Cover a robot's second arm, dust-tight. Heights start at the seam; from the elbow axis, y runs forward, x left.

- Seam: foam on the arm's edge, round the elbow at radius 62, straight front at y 251
- User panel inside: top at 142, bent 30° down behind y 27, with 3 mm foam to squeeze to 2; M4 threads at (30, 71), (±20, 98)
- Fittings rise through the roof: 12 across flats at (-28, 40), (-11, 40); 14 at (8, 40), (28, 40), (-29, 71)
- A conduit fitting, 40 across, leaves through the rear slope, square to it; its axis meets the panel at y -6, height 123. The cover must lift straight off past it; another part closes that gap.
- Spindle at y 200, with a Ø38 collar, rises through; its nut's fixed Ø48 ring stands round it, up to 89
- A cap with a foam seal sits on a 62 wide band: level at 147 to y 108, then bending at radius 125 into a 39° fall by y 187, and on down the front wall. Its M4 screws at (±17, 238) seat at 87.5.

Foam presses with 200 N. Renters knock it. 2,000 yearly.

A closed, curved shell at 2,000 a year is a moulding. ABS bears knocks, and its colour goes right through, so scratches show little. The wall is 3 mm.

The shell draws upward off its core: the sides lean 2.5°, the front 4.5°, and the roof's openings taper by 1° so that the core shuts them off.

At the rear a slot, 42 mm wide at the top and 45 mm at the foot, runs down to the lower edge. The 40 mm conduit fitting passes it when the cover is lifted. The spindle's opening is 50 mm, 6 mm clear of the collar all round. The nut's ring, which stands in the front of it, has 1 mm, so the opening can't be made smaller.

Three lands, 9 mm across, stand on the panel round the screws. They are 2 mm high and so stop the foam at the right squeeze.

Under the cap's front the wall runs on up to the slope as a brow, so the cap's foam has an unbroken seat. Two bosses with 5 mm holes, 10 deep, take threaded inserts for the cap's front screws.

CAD program (FreeCAD, mm):

```python
"""Arm cover.

Heights count from the robot's floor, so the seam lies at z = 307. The elbow's axis is at x = y = 0, and the arm points along -y.
"""

import math
import FreeCAD as App
import Part
from FreeCAD import Vector

FOREARM = 200
CLEAR = {3: 3.4, 4: 4.5, 5: 5.5, 8: 9}
BED_LOW = 284
SEAM = 307
ROOF = 454
HEAD_R, HEAD_SIDE_R, HEAD_FRONT, HEAD_CORNER = 62, 2000, 251, 24
COVER_DRAFT = 2.5
FRONT_LEAN = 4.5
COVER_WALL = 3
CROWN_Z, CROWN_R, CROWN_SIDE_R, CROWN_TURN, CROWN_FRONT, CROWN_EDGE = 375, 52.5, 800, 6, 244, 12
LEDGE, LEDGE_R, LEDGE_EDGE = [(75, 378), (34, 380.5), (-108, 357), (-136, 385.5), (-260, 376.4)], 20, 2.5  # the step round the cover, from behind
SLOPE, SLOPE_R, SLOPE_FROM, BROW_R = 39, 125, -108, 5
BROW_BACK = -230  # under the cap's front a brow fills the step, as a seat for the cap's gasket
REAR_SLOPE, REAR_FROM, REAR_R = 30, -26, 13
LAND_D = 9
PANEL_GAP = 2
QUILL_HOLE = 50
SLOT_W = 45
SLOT_DRAFT = 0.6
PANEL_TOP = ROOF - COVER_WALL - PANEL_GAP
GLAND_FROM_EDGE = 40
PANEL_AIR_4, PANEL_AIR_6, PANEL_SIGNAL = [(-28, -40), (-11, -40)], (8, -40), (-29, -71)
PANEL_BUTTON, COVER_SCREW = (28, -40), (30, -71)
UNION_4 = dict(thread=10, pitch=1, flats=12, nose=9, nose_l=12, tail=13, bore=4.2)
UNION_6 = dict(thread=12, pitch=1, flats=14, nose=11, nose_l=13, tail=13, bore=6.2)
SIGNAL_SOCKET = dict(thread=12, pitch=1, flats=14, nose=13, nose_l=22, tail=16, bore=9)
BUTTON = dict(thread=12, pitch=1, flats=14, nose=12, nose_l=5, tail=18, bore=9)
KIT_WALL, KIT_DRAFT = 2.5, 0.5
CAP_GASKET_INSET = 0.4
SADDLE_W = 62
LIP_SCREW, FRONT_SCREW = (20, -98), (17, -238)
WELL_SEAT = 397
COVER_BOSS_D = 9.5
COVER_BOSS_HOLE = (5, 10)


def tan(angle):
    return math.tan(math.radians(angle))


def polar(radius, angle, centre=(0, 0)):
    return centre[0] + radius * math.cos(math.radians(angle)), centre[1] + radius * math.sin(math.radians(angle))


def both_sides(*points):
    return [(side * x, y) for x, y in points for side in (1, -1)]


def cut_above(shape, point, normal):
    """Takes away all that lies beyond a plane."""
    return shape.cut(Part.makeCylinder(600, 600, point, normal))


def side_prism(corners, reach):
    """An outline seen from the side, extruded both ways; a corner with a third number is rounded to that radius."""
    points = [Vector(-reach, c[0], c[1]) for c in corners]
    turns = []
    for k, (point, corner) in enumerate(zip(points, corners)):
        if len(corner) == 2:
            turns.append([point])
            continue
        radius = corner[2]
        back = (points[k - 1] - point).normalize()
        ahead = (points[(k + 1) % len(points)] - point).normalize()
        half = back.getAngle(ahead) / 2
        length = radius / math.tan(half)
        middle = point + (back + ahead).normalize() * (radius / math.sin(half) - radius)
        turns.append([point + back * length, middle, point + ahead * length])
    edges = []
    for k, turn in enumerate(turns):
        edges.append(Part.LineSegment(turns[k - 1][-1], turn[0]).toShape())
        if len(turn) == 3:
            edges.append(Part.Arc(*turn).toShape())
    return Part.Face(Part.Wire(edges)).extrude(Vector(2 * reach, 0, 0))


def crest(part, over):
    """The edges above a height where a roof meets a wall."""
    # the edges between two roofs run straight across, behind the front
    return [e for e in part.Edges if e.BoundBox.ZMin > over and (e.BoundBox.YLength > 0.1 or e.CenterOfMass.y < BROW_BACK)]


QUILL = (0, -FOREARM)
LIP_HOLES, FRONT_HOLES = both_sides(LIP_SCREW), both_sides(FRONT_SCREW)
PANEL_FITTINGS = [*((p, UNION_4) for p in PANEL_AIR_4), (PANEL_AIR_6, UNION_6), (PANEL_SIGNAL, SIGNAL_SOCKET), (PANEL_BUTTON, BUTTON)]
GLAND_PLACE = App.Placement(Vector(0, REAR_FROM, ROOF), App.Rotation(Vector(1, 0, 0), -REAR_SLOPE)).multVec(
    Vector(0, GLAND_FROM_EDGE, PANEL_TOP - ROOF))  # on the user panel, so that the cover comes off by itself
COVER_HOLES = [COVER_SCREW, *LIP_HOLES]


def head_plan(z, rear, side, turn, front, corner):
    """A round rear, two long arcs that leave it at a tangent, two corners and a straight front."""
    centre = polar(rear - side, turn)
    x = centre[0] + math.sqrt((side - corner) ** 2 - (corner - front - centre[1]) ** 2)
    last = math.degrees(math.atan2(corner - front - centre[1], x - centre[0]))
    a, b, c = both_sides(polar(rear, turn)), both_sides(polar(side, last, centre)), both_sides((x, -front))
    side_mid = both_sides(polar(side, (turn + last) / 2, centre))
    corner_mid = both_sides(polar(corner, (last - 90) / 2, (x, corner - front)))

    def arc(*points):
        return Part.Arc(*(Vector(*p, z) for p in points)).toShape()

    return Part.Wire([
        arc(a[1], (0, rear), a[0]),
        arc(a[0], side_mid[0], b[0]),
        arc(b[0], corner_mid[0], c[0]),
        Part.LineSegment(Vector(*c[0], z), Vector(*c[1], z)).toShape(),
        arc(c[1], corner_mid[1], b[1]),
        arc(b[1], side_mid[1], a[1]),
    ])


def seam_plan(z, inset, front_inset):
    return head_plan(z, HEAD_R - inset, HEAD_SIDE_R - inset, 0, HEAD_FRONT - front_inset, HEAD_CORNER - inset)


SLOPE_EDGE = (SLOPE_FROM - SLOPE_R * tan(SLOPE / 2), ROOF)
REAR_FLAT, ROOF_FLAT, SLOPE_FLAT = (90 - REAR_SLOPE, (REAR_FROM, ROOF)), (90, SLOPE_EDGE), (90 + SLOPE, SLOPE_EDGE)


def meeting(first, second, out=0, second_out=None):
    """Where two flats meet, each moved outward."""
    (a, b), (c, d) = polar(1, first[0]), polar(1, second[0])
    e, f = a * first[1][0] + b * first[1][1] + out, c * second[1][0] + d * second[1][1] + (out if second_out is None else second_out)
    return (e * d - f * b) / (a * d - b * c), (a * f - c * e) / (a * d - b * c)


def cover_walls(wall):
    plans = [seam_plan(z, (z - SEAM) * tan(COVER_DRAFT) + wall, (z - SEAM) * tan(FRONT_LEAN) + wall) for z in (SEAM - bool(wall), CROWN_Z + 20)]
    return Part.makeLoft(plans, True, True)


def cover_body(wall):
    """The cover as a solid; with a wall, the room inside it."""
    floor = (270, (0, SEAM))
    roof = side_prism([meeting(REAR_FLAT, floor, -wall, 0), (*meeting(REAR_FLAT, ROOF_FLAT, -wall), REAR_R - wall),
                       (*meeting(ROOF_FLAT, SLOPE_FLAT, -wall), SLOPE_R - wall), meeting(SLOPE_FLAT, floor, -wall, 0)], HEAD_R)
    ledge = side_prism([(y, z - wall, *([LEDGE_R] if 0 < k < len(LEDGE) - 1 else [])) for k, (y, z) in enumerate(LEDGE)]
                       + [(LEDGE[-1][0], ROOF), (LEDGE[0][0], ROOF)], HEAD_R + 5)
    insets = {z: (z - CROWN_Z) * tan(COVER_DRAFT) + wall for z in (CROWN_Z - 25, ROOF + 5)}
    crown = Part.makeLoft([head_plan(z, CROWN_R - d, CROWN_SIDE_R - d, CROWN_TURN, CROWN_FRONT - d, HEAD_CORNER - d) for z, d in insets.items()], True, True)
    crown = crown.common(roof)
    crown = crown.makeFillet(CROWN_EDGE - wall, crest(crown, CROWN_Z - 20))
    cover = cover_walls(wall).cut(ledge)
    if wall < LEDGE_EDGE:
        cover = cover.makeFillet(LEDGE_EDGE - wall, crest(cover, SEAM + 1))
    return cover.fuse(crown)


def cover_brow(wall):
    """The front wall runs on up to the slope, as wide as the cap's gasket; with a wall, the room inside it."""
    normal = Vector(0, *polar(1, SLOPE_FLAT[0]))
    brow = cut_above(cover_walls(wall), Vector(0, *SLOPE_EDGE) - normal * wall, normal)
    brow = saddle_flanks(brow, CAP_GASKET_INSET + wall)
    brow = cut_above(brow, Vector(0, BROW_BACK, SEAM), Vector(0, 1, 0))
    top = max(brow.Faces, key=lambda f: f.CenterOfMass.z)
    return brow.makeFillet(BROW_R - wall, sorted(top.Edges, key=lambda e: e.CenterOfMass.y)[:3])


def fitting_room(kind):
    return 1.155 * kind["flats"] + 1


def cover_room():
    """The room inside the cover, less the lands that stand on the user panel."""
    room = cover_brow(COVER_WALL).fuse(cover_body(COVER_WALL))
    return room.cut([Part.makeCone(LAND_D / 2 - 0.2, LAND_D / 2, PANEL_GAP, Vector(*p, PANEL_TOP)) for p in COVER_HOLES])


def cover_openings():
    """They taper toward the core, which shuts them off."""
    spots = [(QUILL, QUILL_HOLE, 380), *((p, CLEAR[4], 445) for p in COVER_HOLES), *((p, fitting_room(kind), 445) for p, kind in PANEL_FITTINGS)]
    return [Part.makeCone(d / 2, d / 2 + (ROOF + 2 - z) * tan(1), ROOF + 2 - z, Vector(*spot, z)) for spot, d, z in spots]


def cover_slot():
    """Lets the cover rise past gland and conduit."""
    front, rear = GLAND_PLACE.y, GLAND_PLACE.y + HEAD_R
    height = ROOF - SEAM
    outlines = []
    for z, r in ((SEAM - 1, SLOT_W / 2), (SEAM - 1 + height, SLOT_W / 2 - height * tan(SLOT_DRAFT))):
        a, b, c, d = Vector(-r, front, z), Vector(r, front, z), Vector(r, rear, z), Vector(-r, rear, z)
        outlines.append(Part.Wire([
            Part.Arc(a, Vector(0, front - r, z), b).toShape(),
            Part.LineSegment(b, c).toShape(),
            Part.Arc(c, Vector(0, rear + r, z), d).toShape(),
            Part.LineSegment(d, a).toShape(),
        ]))
    return Part.makeLoft(outlines, True, True)


def cover_outside():
    top = WELL_SEAT - KIT_WALL
    cover = cover_brow(0).fuse(cover_body(0))
    # bosses for the cap's front screws
    cover = cover.fuse([Part.makeCone(COVER_BOSS_D / 2 + 0.3, COVER_BOSS_D / 2, top - CROWN_Z, Vector(*p, CROWN_Z)) for p in FRONT_HOLES])
    d, depth = COVER_BOSS_HOLE
    cover = cover.cut([Part.makeCylinder(d / 2, depth, Vector(*p, top - depth)) for p in FRONT_HOLES])
    return cover.cut(cover_openings())


def saddle_flanks(shape, wall):
    for side in (1, -1):
        shape = cut_above(shape, Vector(side * (SADDLE_W / 2 - wall), 0, BED_LOW), Vector(side, 0, tan(KIT_DRAFT)))
    return shape


cover = cover_outside()
cover = cover.cut(cover_room())
cover = cover.cut(cover_slot())

result = cover.removeSplitter()
Part.show(result)
```
